A robot's front forearm is turned by a drive behind it. This hub joins the two. Datum: face of the drive's flange, on the forearm axis; z toward the hand.

- Flange Ø28 with a Ø12 centre bore: six M2.5 threads on Ø20 every 60° from +x, from z = −3 to −10.6 under clearance holes, reached from the hand's side; Ø2.5 pins, 2 proud, at 30 and 150°.
- Ball bearing 25 x 32 x 4, at z 3 to 7.
- Fixed wall, inner radius 26.5, up to z = 12. On it stands a stop tooth, radius 26.5 to 28.5, z 12 to 14.5, 12° wide at +x. The hub must stop between 160 and 162° each way.
- Between bearing and wall top, three stacked 1.5 mm wires wind up round the hub. They must be kept in, and leave toward the hand on the −x side.
- Forearm frame: two legs with inner faces at y = ±15, M3 screws at x ±9.5, z 18.5; a pad rests at z = 22.
- Peak 14 N m twist, 8 N m bending; 1,000 a year.

Stacked along the axis, the jobs give a stepped piece, milled from one block of 6061-T6 so that journal and pilot come from one set-up.

A 1.5 mm pilot enters the flange. Above it a journal takes the bearing with a light press, and a Ø27 shoulder stops the inner ring at z = 7. That neck is also the spiral's core. It leaves 5.3 mm of height for a wire stack of 4.7 mm. A Ø52 lid shuts the spiral in, 0.5 mm inside the wall and 0.3 mm above it, and a slot on the −x side lets the wires out.

A lug on the lid, 24° wide, has a filleted root, and so meets the 12° tooth at about 161° both ways.

The block on top, 27 x 30 mm, fits between the frame's legs and takes their screws in its sides. Long M2.5 screws run down through the hub, with their heads sunk 5 mm so that the frame's pad can sit flat. A Ø12 blind hole lightens the middle.

The part in build123d (millimetres):

```python
"""Forearm hub. Its neck is the spiral's core, and its lid shuts the spiral in and carries the stop lug.

Here z = 0 is the elbow's axis: the face of the drive's flange, the brief's datum, lies at z = 91."""

import math
from dataclasses import dataclass, replace
from build123d import *

ROLL_RANGE = (-160, 160)
OVERTRAVEL = 2  # degrees at most from the controller's limit to the stop
LEAD_IN = 0.3
RUNNING_GAP = 0.5
SLIP = 0.04
TIGHT = 0.02
PILOT_HEIGHT = 1.5
JOURNAL = 0.006
BOND = 0.02
PITCH = {1.6: 0.35, 2: 0.4, 2.5: 0.45, 3: 0.5, 4: 0.7, 5: 0.8}
CLEARANCE = {1.6: 1.8, 2: 2.4, 2.5: 2.9, 3: 3.4, 4: 4.5, 5: 5.5}
CAP_HEAD = {2: 3.8, 2.5: 4.5, 3: 5.5, 4: 7}
DOWEL_PLAY = 0.06  # in the piece that slips over a pair of dowels; twice this in a reducer's output
CAP, CAP_SPIGOT, CROSS_ROLLER, COVER, CARRIER_TOP = 3, 0.8, 5, 2, 2
BEARING_BACK = CAP + CAP_SPIGOT + CROSS_ROLLER
BELL = 1.2
MAGNET = 1.5
DRIVER_T = 1
DRIVER_SCREW_R = 14.5
ENCODER_GAP = 2
CAP_SCREW_ANGLES, COVER_SCREW_ANGLES, RADIAL_SCREW_ANGLES, SIX = (90, 210, 330), (45, 135, 225, 315), (90, 270), tuple(range(0, 360, 60))
RADIAL_SCREW_BACK = 5.5
MOUNT_DOWEL_ANGLES = (15, 165)
OUTPUT_DOWEL_ANGLES = (30, 150)
RING_GEAR_RIM = 2
CARRIER_WEB = 1.6
STAGE_PLATE = 1
GEAR_GAP = 0.3
GUARD_WALL = 0.8
GUARD_GAP = 0.5
COLUMN_D = 72
J5_FACE = 90
J5_SEAT = (76, 98)
CASSETTE_R = (26.5, 28.5)
J5_TOOTH_HALF = 6
HUB_BLOCK, HUB_Z, LEG_T, LEG_SCREW_X, LEG_SCREW_Z = (27, 30), (106, 113), 7, 9.5, 109.5
HUB_NECK, HUB_LID, LID_SLOT = 27, (103.3, 105.8), (24, 6.4, (-17, 0))  # the slot: long, wide, place
HUB_CHAMFER = 1
X, Y, Z = Vector(1, 0, 0), Vector(0, 1, 0), Vector(0, 0, 1)
LEFT, RIGHT = 1, -1  # the +y side and the -y side


def spot(origin, z=Z, x=None):
    return Location(Plane(origin, x_dir=x, z_dir=z))


def level(z):
    return Plane.XY.offset(z)


def polar(r, angle):
    return r * math.cos(math.radians(angle)), r * math.sin(math.radians(angle))


def circle_of(d, angles, z=0):
    return tuple(Pos(*polar(d / 2, a), z) for a in angles)


def shifted(corners, by, closed=True):
    """The corners of a polygon whose sides have all moved to their left."""
    ways = [(b - a).normalized() for a, b in zip(corners, corners[1:] + corners[:1])][:None if closed else -1]
    pairs = zip(ways[-1:] + ways, ways) if closed else zip(ways[:1] + ways, ways + ways[-1:])
    return [p + Z.cross(u + v) * (by / (1 + u.dot(v))) for p, (u, v) in zip(corners, pairs)]


def outline(points, inset=0):
    """A face through corners (x, y) or (x, y, radius), drawn in by inset."""
    if sum(a[0] * b[1] - a[1] * b[0] for a, b in zip(points, points[1:] + points[:1])) < 0:
        points = points[::-1]
    corners, bends = shifted([Vector(*p[:2]) for p in points], inset), []
    for before, p, after, given in zip(corners[-1:] + corners, corners, corners[1:] + corners[:1], points):
        u, v = (p - before).normalized(), (after - p).normalized()
        turn = math.atan2(u.cross(v).Z, u.dot(v))
        r = max(given[2] - math.copysign(1, turn) * inset, 0.3) if len(given) > 2 else 0
        run = r * math.tan(abs(turn) / 2)
        bends.append((p - u * run, p + (v - u).normalized() * r * (1 / math.cos(turn / 2) - 1), p + v * run) if r else (p,))
    edges = []
    for bend, following in zip(bends, bends[1:] + bends[:1]):
        edges += [Edge.make_three_point_arc(*bend)] if len(bend) > 1 else []
        edges += [Edge.make_line(bend[-1], following[0])] if (bend[-1] - following[0]).length > 1e-5 else []
    return Face(Wire(edges))


def oblong(x0, x1, y0, y1, r=0):
    return [(x, y, r) if r else (x, y) for x, y in ((x0, y0), (x1, y0), (x1, y1), (x0, y1))]


def slot(length, width, at, turn=0):
    with BuildSketch() as sketch:
        with Locations(at):
            SlotOverall(length, width, rotation=turn)
    return sketch.sketch


def wedge(angle, half_angle):
    return outline([(0, 0), polar(COLUMN_D, angle - half_angle), polar(COLUMN_D, angle + half_angle)])


def lugged_hub(hub_r, lug_r, angle, half_angle, root=2.2):
    """A round hub with a stop lug that points along angle."""
    with BuildSketch() as sketch:
        add(wedge(angle, half_angle))
        Circle(lug_r, mode=Mode.INTERSECT)
        Circle(hub_r)
        fillet(sketch.vertices().filter_by(lambda v: abs(math.hypot(v.X, v.Y) - hub_r) < 1e-6 and (Vector(v) - Vector(*polar(hub_r, angle))).length < hub_r), root)
    return sketch.sketch


def chamfered(profile):
    """The corners (r, z) of a turned profile; a third figure breaks that corner."""
    points = []
    for before, p, after in zip(profile[-1:] + profile, profile, profile[1:] + profile[:1]):
        here = Vector(*p[:2])
        points += [tuple(here + (Vector(*q[:2]) - here).normalized() * p[2])[:2] for q in (before, after)] if len(p) > 2 else [p]
    return points


def half_section(profile):
    return Plane.XZ * Face(Wire.make_polygon(chamfered(profile)))


def peg(place, d, height, shoulder_d=0, shoulder=0):
    """A pilot or journal with its lead-in, standing on place; a shoulder may come first."""
    root = [(shoulder_d / 2, 0), (shoulder_d / 2, shoulder), (d / 2, shoulder)] if shoulder else [(d / 2, 0)]
    return place * Solid.revolve(half_section([(0, 0), *root, (d / 2, height, LEAD_IN), (0, height)]), 360, Axis.Z)


@dataclass(frozen=True)
class Hole:
    """Its mouth is at place, and it runs along -z. how: drill, tap, ream, face (a flat floor), open (milled out) or bore (an H7 seat)."""
    place: Location
    d: float
    depth: float
    how: str = "drill"
    through: bool = False
    sink: float = 0  # a 90 degree countersink of this diameter
    recess: tuple = ()  # a counterbore: diameter, depth

    @property
    def drill(self):
        return round(self.d - PITCH[self.d], 2) if self.how == "tap" else self.d

    @property
    def drilled(self):
        return self.depth + (0 if self.through else {"tap": 1.5 * PITCH.get(self.d, 0), "ream": 0.6}.get(self.how, 0))

    def solid(self):
        r, core = self.d / 2, self.drill / 2
        mouth = [(self.sink / 2, 1), (self.sink / 2, 0), (r, r - self.sink / 2)] if self.sink else [(r, 0)]
        mouth = [(self.recess[0] / 2, 0), (self.recess[0] / 2, -self.recess[1]), (r, -self.recess[1])] if self.recess else mouth
        foot = [(r, -self.depth), (core, -self.depth)] if core < r and not self.through else []
        point = 0 if self.through or self.how in ("bore", "face") else core * math.tan(math.radians(20))
        end = [(r if self.through else core, -self.drilled), (0, -self.drilled - point)]
        return self.place * Rot(0, 0, 20) * Solid.revolve(half_section([(0, mouth[0][1]), *mouth, *foot, *end]), 360, Axis.Z)


def pierce(*lists):
    for hole in (hole for holes in lists for hole in holes):
        add(hole.solid(), mode=Mode.SUBTRACT)


class Fasteners:
    def at(self, frame):
        return replace(self, places=tuple(frame * p for p in self.places))

    def on(self, hand):
        return replace(self, places=tuple(p for p in self.places if p.position.Y * hand > 0))


@dataclass(frozen=True)
class Screws(Fasteners):
    """Equal screws. A place is the middle of the face that the head bears on, or a countersunk head's top."""
    head: str  # Cap, Countersunk, Set, or Shell (countersunk, and locked by a patch: liquid thread lock would craze the shells)
    m: float
    length: float
    places: tuple

    @property
    def piece(self):
        return f"{self.head} screw M{self.m:g}x{self.length:g}" + (", nylon patch" if self.head == "Shell" else ", thread lock")

    def heads(self, grip, sunk=0):
        """The holes in the piece that the heads bear on; cap heads lie sunk below its face."""
        if self.head != "Cap":
            return [Hole(p, CLEARANCE[self.m], grip, through=True, sink=round(2.24 * self.m + 0.05, 1)) for p in self.places]
        recess = (math.ceil(2 * CAP_HEAD[self.m] + 0.5) / 2, sunk) if sunk else ()
        return [Hole(p * Pos(0, 0, sunk), CLEARANCE[self.m], grip + sunk, through=True, recess=recess) for p in self.places]

    def passing(self, start, thickness):
        return [Hole(p * Pos(0, 0, -start), CLEARANCE[self.m], thickness, through=True) for p in self.places]

    def tapped(self, grip, through=0):
        depth = through or round(self.length - grip + 1.5 * PITCH[self.m] + 0.05, 1)
        return [Hole(p * Pos(0, 0, -grip), self.m, depth, "tap", bool(through)) for p in self.places]


@dataclass(frozen=True)
class Dowels(Fasteners):
    """Equal pins. A place lies on the joint's face, and the pin stands out of it by out."""
    d: float
    length: float
    out: float
    places: tuple

    @property
    def piece(self):
        return f"Dowel {self.d:g}x{self.length:g}"

    @property
    def join(self):
        return "press" if self.d > 2 else "glue"  # no reamer is under 2

    def tight(self, start=0, through=0):
        """The holes that hold them."""
        return [Hole(p * Pos(0, 0, -start), self.d + (BOND if self.join == "glue" else -TIGHT), through or self.length - self.out - start + 0.2, "ream", bool(through)) for p in self.places]

    def loose(self, through=0):
        """The holes in the piece that slips over them."""
        return [Hole(p * (Pos(0, 0, through) if through else Rot(180, 0, 0)), self.d + DOWEL_PLAY, through or self.out + 0.2, "ream", bool(through)) for p in self.places]


def from_both_sides(y, x, heights):
    return tuple(spot((dx, hand * y, z), hand * Y) for hand in (LEFT, RIGHT) for dx in (-x, x) for z in heights)


@dataclass(frozen=True)
class Size:
    name: str
    d: float
    length: float
    nose: float  # the output flange stands so far before the cap
    cross_roller: tuple  # bore, outside
    gear_end: float
    air_gap: float
    stack: float
    stator_bore: float
    slots: int  # the larger motors have more, and so narrower poles, whose flux the rotor's thin yoke can carry
    rotor_bearing: tuple  # bore, outside, width
    idler_bearing: tuple
    room: float  # from the driver board's back to the cover's outside
    skirt: float
    circle: float
    m: float
    mount_angles: tuple
    output_circle: float
    output_m: float
    pilot: float
    rod: float
    output_dowel: tuple  # long, standing out
    module: float
    stages: tuple  # from the motor to the output: the sun's teeth, and how many planets

    poles = property(lambda k: k.slots * 7 // 6)
    bore = property(lambda k: k.cross_roller[1])
    gear_d = property(lambda k: k.bore - 2)
    flange_d = property(lambda k: k.cross_roller[0] + 3)
    back = property(lambda k: k.length - COVER)
    board = property(lambda k: k.length - k.room)
    bell_back = property(lambda k: k.board - DRIVER_T - ENCODER_GAP - MAGNET)
    stator_front = property(lambda k: k.gear_end + 4)
    stator_back = property(lambda k: k.bell_back - BELL - 0.7)
    hub_front = property(lambda k: k.bell_back - 4.3)
    guard_back = property(lambda k: k.bell_back + GUARD_GAP + GUARD_WALL)
    ring_d = property(lambda k: k.gear_d - 2 * RING_GEAR_RIM)
    ratio = property(lambda k: round(math.prod(1 + k.ring_d / (k.module * teeth) for teeth, _ in k.stages), 3))
    face_width = property(lambda k: (k.gear_end - GEAR_GAP - BEARING_BACK - CARRIER_WEB) / len(k.stages) - STAGE_PLATE)
    small_m = property(lambda k: 1.6 if k.m == 2 else k.m)
    web = property(lambda k: k.nose + CARRIER_TOP)

    def cap_screws(self):
        return Screws("Countersunk", self.small_m, 6 if self.m == 2 else 8, circle_of(self.circle, CAP_SCREW_ANGLES))

    def mount_screws(self, head, length, grip):
        return Screws(head, self.m, length, circle_of(self.circle, self.mount_angles, grip))

    def cover_screws(self, plate=0):
        places = tuple(spot((*polar(self.circle / 2, a), -self.length - plate), -Z) for a in COVER_SCREW_ANGLES)
        return Screws("Countersunk", self.small_m, 6 if self.m == 2 else 10, places)

    def radial_screws(self):
        return Screws("Countersunk", self.m, 10, tuple(spot((*polar(self.d / 2 - 0.2, a), RADIAL_SCREW_BACK - self.length), polar(1, a)) for a in RADIAL_SCREW_ANGLES))

    def board_screws(self):
        return Screws("Cap", 2, 4, circle_of(2 * DRIVER_SCREW_R, (90, 270), DRIVER_T - self.board))

    def output_screws(self, head, length, grip):
        return Screws(head, self.output_m, length, circle_of(self.output_circle, SIX, self.nose + grip))

    def mount_dowels(self):
        return Dowels(self.m, 10, 2.5, circle_of(self.circle, MOUNT_DOWEL_ANGLES))

    def output_dowels(self):
        return Dowels(self.output_m, *self.output_dowel, circle_of(self.output_circle, OUTPUT_DOWEL_ANGLES, self.nose))


SMALL = Size("Small", 44, 45, 1, (25, 36), 19, 28, 7, 15, 12, (6, 12, 4), (10, 15, 3), 6, 1.5, 39.6, 2, SIX, 20, 2.5, 12, 30, (8, 2), 0.4, ((15, 3), (15, 3)))  # 36:1
HUB_BEARING = (25, 32, 4)
J5_OUT = spot((0, 0, J5_FACE), Z, X)
LEG_Y = HUB_BLOCK[1] / 2 + LEG_T
J5_OUTPUT = SMALL.output_screws("Cap", 25, 17).at(J5_OUT)
LEG_SCREWS = Screws("Cap", 3, 12, from_both_sides(LEG_Y, LEG_SCREW_X, (LEG_SCREW_Z,)))


def pilot(k, output):
    """The boss by which a link sits in a drive's output flange."""
    return peg(output * Pos(0, 0, k.nose) * Rot(180, 0, 0), k.pilot - SLIP, PILOT_HEIGHT)


face, bearing, top, (deep, wide), (under, over) = J5_FACE + SMALL.nose, J5_SEAT[1], HUB_Z[1], HUB_BLOCK, HUB_LID
with BuildPart() as hub:
    extrude(level(over) * outline(oblong(-deep / 2, deep / 2, (SLIP - wide) / 2, (wide - SLIP) / 2, 2)), top - over)
    chamfer(hub.edges().group_by(Axis.Z)[-1], HUB_CHAMFER)
    extrude(level(under) * lugged_hub(CASSETTE_R[0] - RUNNING_GAP, CASSETTE_R[1], 180, 180 - ROLL_RANGE[1] - OVERTRAVEL - J5_TOOTH_HALF, 1.6), over - under)
    extrude(level(under) * slot(*LID_SLOT, 90), over - under, Z, mode=Mode.SUBTRACT)
    add(peg(spot((0, 0, under), -Z), HUB_BEARING[0] + JOURNAL, under - face, HUB_NECK, under - bearing))
    add(pilot(SMALL, J5_OUT))
    pierce(J5_OUTPUT.heads(17, top - face - 17), [Hole(Pos(0, 0, top), 12, top - bearing, "face")], LEG_SCREWS.tapped(LEG_T + SLIP / 2), SMALL.output_dowels().at(J5_OUT).loose())

result = hub.part
```
